A drone's petrol engine hangs behind the hull, and this part closes the tail and carries it. Places are given with x to port from the aircraft's middle, y aft from its nose and z up from the floor. The tail opening at y 2735 is 128 mm wide outside, from z 430 to 607, with a 1.4 mm skin. Four engine isolators with 30 mm flanges and M6 bolts stand at x ±36, z 470 and 565. A ring in the tail offers M5 threads at x ±52, z 500 and x ±16, z 591. An equipment plate 3 mm thick, from x 5 to 8, joins the front face with tongues at z 441 to 457 and 546 to 565. An 8 mm fuel hose at x -14, z 480, a throttle rod near x 15, z 473, and a bundle of engine leads round z 521 must pass. The engine gives about 340 N of thrust and 17 N m. It must come off for service. Fifty a year.

The part separates a hot engine from a plastic hull and takes its thrust, so it is metal: 4 mm 6061-T6 plate, laser-cut and drilled.

Its edge stays 0.5 mm clear of the skin, so it can be drawn out once the engine is off and the four M5 screws, in 5.5 mm holes, are undone. The isolators' bolts can't be reached from inside with the tail closed, so clinch nuts are pressed into four 8.7 mm holes, and each bolt is driven from behind.

Two narrow slots locate the equipment plate, which is bonded in and leaves with the firewall. Leads share one 44 × 38 mm window with 10 mm corners, sized for a single grommet. The hose has its own 12 mm hole with a grommet, and the throttle rod a 13 × 22 mm slot, since the rod swings as its levers turn.

CAD program (CadQuery, mm):

```python
"""Firewall."""

import math
import cadquery as cq

PORT, STARBOARD = 1, -1
SIDES = (PORT, STARBOARD)
BOND = 0.1
BODY_WALL = 1.4
BODY = [(0, 0, 488, 488), (30, 73, 428, 537), (100, 120, 396, 583), (200, 148, 382, 633), (400, 170, 373, 700), (700, 177, 367, 745),
        (1000, 169, 365, 753), (1400, 153, 363, 728), (1800, 137, 365, 684), (2200, 116, 381, 647), (2500, 90, 406, 624), (2735, 64, 430, 607)]
BODY_END, BODY_FULL = BODY[-1][0], (2.3, 2.5)  # how full the section is above and below its widest line
FRONT = dict(point=(520, 298, 473), incidence=5)
REAR = dict(point=(330, 2003, 527), incidence=3.5)
LINK_PLATE = 3
FIREWALL, FIREWALL_PLAY, FIREWALL_SCREWS = 4, 0.5, [(side * x, z) for x, z in ((52, 500), (16, 591)) for side in SIDES]  # it unscrews, and brings the equipment plate (the tail web) with it
FIREWALL_WINDOW = (-22, 22, 502, 540, 10)
HOSE_HOLE = 12
HOSE_AT = (-14, 480)
CLINCH_HOLE = 8.7
THRUST_Z = 535
MOUNTS = [(x, z) for x in (36, -36) for z in (470, 565)]
THROTTLE_AT = (8, 2850, 452)
TAIL_WEB_TENONS = ((441, 457), (546, 565))


def last_before(values, at):
    """The index of the last of the rising values that isn't above at, with one more after it."""
    return min(max(sum(v <= at for v in values) - 1, 0), len(values) - 2)


def blend(rows, at):
    """The row at a value of the first column, on smooth curves that never overshoot the rows."""
    k = last_before([r[0] for r in rows], at)
    rate = lambda i, c: (rows[i + 1][c] - rows[i][c]) / (rows[i + 1][0] - rows[i][0])

    def slope(i, c):
        p, q = rate(max(i - 1, 0), c), rate(min(i, len(rows) - 2), c)
        return 2 * p * q / (p + q) if p * q > 0 else 0

    a, b = rows[k], rows[k + 1]
    h = b[0] - a[0]
    t = (at - a[0]) / h
    return [(1 + 2 * t) * (1 - t) ** 2 * a[c] + t * (1 - t) ** 2 * h * slope(k, c) + t * t * (3 - 2 * t) * b[c] + t * t * (t - 1) * h * slope(k + 1, c) for c in range(1, len(a))]


def steps(a, b, count):
    return [a + (b - a) * k / count for k in range(count + 1)]


def tan(degrees):
    return math.tan(math.radians(degrees))


def nosed(rows, y):
    """A station of a body with a round nose."""
    return blend([(math.sqrt(r[0] - rows[0][0]), *r[1:]) for r in rows], math.sqrt(max(y - rows[0][0], 0)))


def chord_z(wing, y):
    _, y0, z0 = wing["point"]
    return z0 - (y - y0) * tan(wing["incidence"])


WIDEST = [(0, BODY[0][2]), *((y, chord_z(FRONT, y)) for y in (150, 250, 600, 800)), (980, 421), (1150, 441), (1400, 481), (1750, 522),
          *((y, chord_z(REAR, y)) for y in (1930, 1990, 2490, 2530)), (BODY_END, 506)]


def widest(y):
    return blend(WIDEST, y)[0]


def oval(half, low, mid, high, full, count):
    """Points (x, z) at even steps round a rounded section, from the keel up the port side. full: its exponents above and below mid."""
    fine = []
    for a in steps(-math.pi / 2, math.pi / 2, 360):
        n, reach = (full[0], high - mid) if a > 0 else (full[1], mid - low)
        r = (abs(math.cos(a)) ** n + abs(math.sin(a)) ** n) ** (-1 / n)
        fine.append((half * abs(r * math.cos(a)), mid + reach * r * math.sin(a)))
    run = [0]
    for a, b in zip(fine, fine[1:]):
        run.append(run[-1] + math.dist(a, b))
    side = []
    for s in steps(0, run[-1], count // 2):
        i = last_before(run, s)
        side.append([p + (q - p) * (s - run[i]) / (run[i + 1] - run[i]) for p, q in zip(fine[i], fine[i + 1])])
    return side + [(-x, z) for x, z in side[-2:0:-1]]


def sunk(ring, at, wall):
    """The points of ring(at), moved into the body by wall, square to its surface."""
    here, ahead = ring(at), ring(at + 1e-3)
    n = len(here)
    middle, normals = sum(here, cq.Vector()) * (1 / n), []
    for k, p in enumerate(here):
        before, after = here[k - 1], here[(k + 1) % n]
        along = (p - before).normalized() + (after - p).normalized()
        normals.append(along.cross(ahead[k] - p).normalized())
    inward = math.copysign(wall, sum(v.dot(middle - p) for v, p in zip(normals, here)))
    return [p + v * inward for p, v in zip(here, normals)]


def hoop(points):
    return cq.Wire.assembleEdges([cq.Edge.makeSpline(points, periodic=True, parameters=list(range(len(points) + 1)))])


def body_ring(y):
    half, keel, crown = nosed(BODY, y)
    return [cq.Vector(x, y, z) for x, z in oval(half, keel, widest(y), crown, BODY_FULL, 48)]


def body_room(wall):
    """The room inside the body behind its nose, which runs on past its tail."""
    stations = [120, 140, 172, 222, 280, *steps(350, BODY_END + 10, 30)]
    rings = [sunk(body_ring, y, wall) for y in stations]
    for k, shift in ((0, 0), (-1, wall)):
        y = sum(p.y for p in rings[k]) / len(rings[k]) + shift
        rings[k] = [cq.Vector(p.x, y, p.z) for p in rings[k]]
    return cq.Solid.makeLoft([hoop(r) for r in rings])


def section_lines(solid, y):
    """A solid's section across y as short lines, in x and z."""
    lines = []
    plane = cq.Face.makePlane(600, 600, cq.Vector(0, y, THRUST_Z), cq.Vector(0, 1, 0))
    for edge in solid.intersect(plane).Edges():
        points = edge.positions(steps(0, 1, 360))
        lines += [(a.x, a.z, b.x - a.x, b.z - a.z) for a, b in zip(points, points[1:])]
    return lines


def reach(lines, start, way):
    """The point where a ray first meets the lines."""
    best = math.inf
    for x, y, dx, dy in lines:
        cross = way[0] * dy - way[1] * dx
        if cross and -1e-6 <= ((x - start[0]) * way[1] - (y - start[1]) * way[0]) / cross <= 1 + 1e-6:
            t = ((x - start[0]) * dy - (y - start[1]) * dx) / cross
            if t > 0:
                best = min(best, t)
    return (start[0] + best * way[0], start[1] + best * way[1])


def ring_within(solid, y, thickness, middle):
    """The outline points of a frame that touches the solid's faces from inside."""
    cuts = [section_lines(solid, at) for at in (y, y + thickness)]
    ways = [(math.sin(a), -math.cos(a)) for a in steps(0, 2 * math.pi, 88)[:-1]]
    return [min((reach(c, (0, middle), w) for c in cuts), key=lambda p: math.dist(p, (0, middle))) for w in ways]


y = BODY_END - FIREWALL


def slab(x0, x1, z0, z1, radius=0):
    """A rectangular block through the firewall, with round corners."""
    block = (
        cq.Workplane("XZ", origin=(0, y, 0))
        .moveTo((x0 + x1) / 2, (z0 + z1) / 2)
        .rect(x1 - x0, z1 - z0)
        .extrude(-FIREWALL)
    )
    return block.edges("|Y").fillet(radius) if radius else block


outline = ring_within(body_room(BODY_WALL + FIREWALL_PLAY), y, FIREWALL, THRUST_Z - 15)
wall = (
    cq.Workplane("XZ", origin=(0, y, 0))
    .spline(outline, periodic=True, parameters=list(range(len(outline) + 1)), makeWire=True)
    .extrude(-FIREWALL)
    .pushPoints(MOUNTS)
    .circle(CLINCH_HOLE / 2)
    .cutThruAll()
    .pushPoints(FIREWALL_SCREWS)
    .circle(2.75)
    .cutThruAll()
    .pushPoints([HOSE_AT])
    .circle(HOSE_HOLE / 2)
    .cutThruAll()
)
for low, high in TAIL_WEB_TENONS:
    wall = wall.cut(slab(THROTTLE_AT[0] - LINK_PLATE - BOND, THROTTLE_AT[0] + BOND, low - BOND, high + BOND))
wall = wall.cut(slab(*FIREWALL_WINDOW))  # leads
wall = wall.cut(slab(THROTTLE_AT[0] + 0.5, THROTTLE_AT[0] + 13.5, 462, 484, 6))  # throttle rod

result = wall
```
